Design the body of a carton gripper: it joins two end plates, covers the clamp drive between them and carries the operator's handlebars. Lengths run from the near plate's inner face, depths from the front edge.

- End plates: 200 deep, 150 high, with 6 mm corners, 460 mm apart inside, joined to it permanently.
- The clamp drive goes in from the front and fills the whole length. Its carriage, 110 mm high, slides 75 mm along it with a jaw that is 120 mm high.
- Handlebars on the back, at lengths 40 and 420, mid-height: four M6 screws each, on a 58 mm circle at 45 degrees. Up to 200 N acts 320 mm out.
- On top, a bar with four M10 threads at lengths 135 and 205, depths 37 and 107. The threads must stay clear underneath.
- A hose bundle enters from above at length 173, depth 160, through a grommet for a 20 mm hole.
- A small valve inside the back: two M4 screws at length 276.5, 13 mm above and below the middle.
- Clamping pushes the end plates 0.9 kN fore and aft, in opposite directions.
- 60 yearly.

One bent sheet can be cover, handle mount and stiffener at once. I use 3 mm S355 with two bends: a top, a back, and a 70 mm return under the back.

The clamp's 0.9 kN tries to push the two end plates out of line. The 460 mm long top carries that in its own plane, where thin sheet is stiff. The front and most of the bottom stay open, so the drive can be put in and reached. The return stiffens the back's lower edge.

A push of 200 N on a handlebar is 64 N m, or about 780 N in each M6 screw. Three millimetres is too thin for such a thread, so the eight 8.7 mm holes take clinch nuts. The top has four 11 mm holes under the bar's threads and a 20 mm hole for the grommet.

All holes are laser-cut in the flat. The bends have a 3 mm inside radius, so the outside matches the plates' 6 mm corners. The short return is bent before the top.

The part in FreeCAD (millimetres):

```python
"""Hood. The near plate's inner face lies at y = -170, the front edge at x = -20, and z = 0 is mid-height."""

import math
import FreeCAD as App
import Part
from FreeCAD import Vector

CLEAR = {3: 3.4, 4: 4.5, 5: 5.5, 6: 6.6, 8: 9, 10: 11, 12: 13.5, 16: 18}  # ISO 273 medium, but M16 has 0.5 more
GROMMET_D = 20
POST_X = 52
VALVE_SCREWS = 26
FRAME_FRONT, FRAME_BACK, FRAME_H, END_T = -20, 180, 150, 10
HOOD_T, HOOD_RETURN = 3, 70
GRIP_SPAN = 350
JAW_FLANGE = 35
GRIP_T = 5
JAW_Y = GRIP_SPAN / 2 + GRIP_T
JAW_OPEN, FINGER_GAP = 50, 25  # the jaw opens by 50 from the carton, and 25 then remain between it and the far plate; the rest of its 75 travel closes on a narrower carton
FAR_Y = JAW_Y + JAW_FLANGE + JAW_OPEN + FINGER_GAP
FRAME_L = FAR_Y + END_T + JAW_Y
FRAME_Y = FRAME_L / 2 - JAW_Y
HOOD_L = FRAME_L - 2 * END_T
CARRIER_T = 20
PLUNGER_GAP = 15
PLUNGER_OUT = 16
JAW_VALVE_L = 45
JAW_VALVE_Y = JAW_Y - CARRIER_T - PLUNGER_GAP - PLUNGER_OUT
FOOT_SCREWS = 70
HOOD_HOLE = (140, 3)
BAR_PITCH = 380
ROSE_CIRCLE = 58
CLINCH_HOLE = {4: 5.4, 6: 8.7}
UP, BACK = Vector(0, 0, 1), Vector(1, 0, 0)


def polar(radius, angle):
    return (radius * math.cos(math.radians(angle)), radius * math.sin(math.radians(angle)))


def ring_of(circle, count, start=0):
    return [polar(circle / 2, start + 360 * k / count) for k in range(count)]


def grid_of(dx, dy, x=0, y=0):
    return [(x + i * dx / 2, y + j * dy / 2) for i in (-1, 1) for j in (-1, 1)]


def bend(sheet, x, radius):
    """Round the corners that run the length of the hood at x."""
    edges = [e for e in sheet.Edges if abs(e.CenterOfMass.x - x) < 1e-3 and abs(e.BoundBox.YLength - HOOD_L) < 1e-3]
    return sheet.makeFillet(radius, edges)


def bore(point, z, d, depth):
    """A flat-bottomed hole against the z axis of a place."""
    return Part.makeCylinder(d / 2, depth, point, z * -1)


BAR_YS = [FRAME_Y + s * BAR_PITCH / 2 for s in (1, -1)]  # far, near
ROSE_HOLES = [(y + a, b) for y in BAR_YS for a, b in ring_of(ROSE_CIRCLE, 4, 45)]
POST_HOLES = grid_of(FOOT_SCREWS, FOOT_SCREWS, POST_X)
JAW_VALVE_HOLES = [(JAW_VALVE_Y - JAW_VALVE_L / 2, s * VALVE_SCREWS / 2) for s in (-1, 1)]
HOOD_BACK, HOOD_TOP = FRAME_BACK - HOOD_T, FRAME_H / 2 - HOOD_T  # inner faces
HOOD_FOLD = [
    (FRAME_FRONT, FRAME_H / 2),
    (FRAME_BACK, FRAME_H / 2),
    (FRAME_BACK, -FRAME_H / 2),
    (FRAME_BACK - HOOD_RETURN, -FRAME_H / 2),
    (FRAME_BACK - HOOD_RETURN, -HOOD_TOP),
    (HOOD_BACK, -HOOD_TOP),
    (HOOD_BACK, HOOD_TOP),
    (FRAME_FRONT, HOOD_TOP),
]

section = [Vector(x, FRAME_Y - HOOD_L / 2, z) for x, z in HOOD_FOLD]
hood = Part.Face(Part.makePolygon(section + section[:1])).extrude(Vector(0, HOOD_L, 0))
hood = bend(hood, FRAME_BACK, 2 * HOOD_T)
hood = bend(hood, HOOD_BACK, HOOD_T)  # the inside radius is one thickness

holes = [bore(Vector(x, y, FRAME_H / 2), UP, CLEAR[10], HOOD_T) for x, y in POST_HOLES]
holes.append(bore(Vector(*HOOD_HOLE, FRAME_H / 2), UP, GROMMET_D, HOOD_T))
holes += [bore(Vector(FRAME_BACK, y, z), BACK, CLINCH_HOLE[6], HOOD_T) for y, z in ROSE_HOLES]
holes += [bore(Vector(FRAME_BACK, y, z), BACK, CLEAR[4], HOOD_T) for y, z in JAW_VALVE_HOLES]

result = hood.cut(holes)
Part.show(result)
```
